A classroom quadcopter stands on one of these under each motor cup. Schools will replace broken ones with a small screwdriver. 20,000 a year.

Datum: the cup's axis at its lower face; x points outward along the arm.

- The floor lies 24 mm below.
- The cup is 8.06 mm in outer radius and 6.98 inside. Two 1.1 mm pilot holes, for 1.4 mm thread-forming screws with 2.7 mm heads, lie at radius 5.8, 122 degrees either side of x.
- The arm's keel, 4.4 mm wide, is cut away from the cup to x = -15.95, up to 3.15 mm above the datum, with an end slanted 40 degrees from the vertical. Three 0.7 mm motor leads cross this gap, centred 2.8 mm up, and must be covered.
- A clip-on collar round the cup, about 8.4 mm in inner radius, needs a stop at the datum.
- Worst landing: 16 N on one leg.
- The same part must fit all four corners, two of which are mirrored.

Mirrored corners call for a shape symmetric about the arm, so one mould makes every leg. I choose PC for its toughness in falls.

The leg is an open, curved blade, 1.05 mm thick at the foot and 1.5 mm under the plate. At the foot it has about 15 mm², so 16 N gives 1.1 MPa in straight compression. The curve and a rib inside it resist sideways knocks, which a drop test must prove. The blade stands close under the cup's outer rim, so a landing presses on the rim and hardly pulls on the screws.

A 1.3 mm plate carries the two screw holes. Its edge widens to 8.9 mm radius to stop the collar. A half-ring spigot, 0.1 mm smaller in radius than the cup, locates the leg. Inward, a grooved tongue fills the keel's gap and closes it under the leads, at least 0.9 mm thick.

The part in CadQuery (millimetres):

```python
"""Leg. z = 0 is the floor; the brief's datum lies at z = KEEL_Z."""

import math
import cadquery as cq

DRAFT = 0.6
CLEAR_D = 1.6
KEEL_W = 4.4
KEEL_Z = 24
GROOVE_W = 2.3
CUP_R = 8.2
CUP_WALL = 1.2
LEG_SCREW_R, LEG_SCREW_ANGLE = 5.8, 122
LEG_TOP_R, LEG_FOOT_R, LEG_LEDGE_R, LEG_PLATE, LEG_WALL = 8.5, 8.25, 8.9, 1.3, 1.05
LEG_EDGE = [(4.6, 0), (2.2, 14), (-2.5, KEEL_Z - LEG_PLATE)]  # the blade's free edge
TONGUE_END = -15.8
CAP_TOE = 0.9
CAP_Z = 27
CAP_SLANT = 40


def slope(degrees):
    return math.tan(math.radians(degrees))


def polar(r, degrees):
    return r * math.cos(math.radians(degrees)), r * math.sin(math.radians(degrees))


def pad(x0, x1, y0, y1, z0, z1):
    """A block that has its sizes at z0 and leans in toward z1."""
    lean = abs(z1 - z0) * slope(DRAFT)
    return (
        cq.Workplane("XY", origin=((x0 + x1) / 2, (y0 + y1) / 2, z0))
        .rect(x1 - x0, y1 - y0)
        .workplane(offset=z1 - z0)
        .rect(x1 - x0 - 2 * lean, y1 - y0 - 2 * lean)
        .loft(ruled=True)
    )


def across(points, half):
    """A profile run through the product both ways."""
    return cq.Workplane("XZ").polyline(points).close().extrude(half, both=True)


def turned(points, arc=360):
    """A profile of (radius, z) revolved about z, from the x axis on."""
    return cq.Workplane("XZ").polyline(points).close().revolve(arc, (0, 0, 0), (0, 1, 0))


def keel_cap():
    """The stretch of the keel, next to the cup, that belongs to the leg."""
    end, toe, top, cup = TONGUE_END, KEEL_Z + CAP_TOE, CAP_Z, -CUP_R - 0.3
    return across([(end, KEEL_Z - 2), (end, toe), (end + (top - toe) * slope(CAP_SLANT), top), (cup - 0.05, top), (cup, KEEL_Z - 2)], KEEL_W)


under, side = KEEL_Z - LEG_PLATE, KEEL_W / 2 + 0.05

inner = LEG_FOOT_R - LEG_WALL
profile = (
    cq.Workplane("XZ")
    .moveTo(*LEG_EDGE[0])
    .lineTo(*LEG_EDGE[1])
    .tangentArcPoint(LEG_EDGE[2], relative=False)
    .lineTo(12, under)
    .lineTo(12, 0)
    .close()
    .extrude(12, both=True)
)
rib = (
    cq.Workplane("XY", origin=(0, 0, 1))
    .moveTo(inner - 1, -0.55)
    .rect(1.4, 2 * 0.55, centered=False)
    .workplane(offset=under - 1)
    .moveTo(1.5, -0.77)
    .rect(inner + 0.4 - 1.5, 2 * 0.77, centered=False)
    .loft(ruled=True)
)
blade = (
    turned([(inner, 0), (LEG_FOOT_R, 0), (LEG_TOP_R, under), (inner - under * slope(0.55), under)])
    .intersect(profile)
    .union(rib)
)

tongue = (
    pad(TONGUE_END - 2, -CUP_R + 1, -side, side, under, CAP_Z)
    .intersect(keel_cap())
    .union(pad(-CUP_R - 1, -5, -side, side, under, KEEL_Z))
    .cut(across([(TONGUE_END - 2, under - 1), (TONGUE_END - 2, KEEL_Z), (TONGUE_END + 1, KEEL_Z), (-LEG_LEDGE_R, under), (-LEG_LEDGE_R, under - 1)], KEEL_W))
    .cut(pad(TONGUE_END - 2, -5, -GROOVE_W / 2, GROOVE_W / 2, CAP_Z + 1, KEEL_Z + LEG_WALL))
)

# a spigot in the cup
spigot = CUP_R - CUP_WALL - 0.12
spigot_rim = turned(
    [(spigot - 1, KEEL_Z), (spigot, KEEL_Z), (spigot - 0.02, KEEL_Z + 0.8), (spigot - 0.3, KEEL_Z + 1.2), (spigot - 0.95, KEEL_Z + 1.2)], 180
).rotate((0, 0, 0), (0, 0, 1), -90)

screws = (
    cq.Workplane("XY", origin=(0, 0, under))
    .pushPoints([polar(LEG_SCREW_R, sign * LEG_SCREW_ANGLE) for sign in (1, -1)])
    .circle(CLEAR_D / 2)
    .extrude(LEG_PLATE)
)

leg = (
    turned([(0, under), (LEG_TOP_R, under), (LEG_LEDGE_R - 0.02, KEEL_Z - 0.6), (LEG_LEDGE_R, KEEL_Z), (0, KEEL_Z)])
    .union(blade)
    .union(tongue)
    .union(spigot_rim)
    .cut(screws)
)

result = leg
```
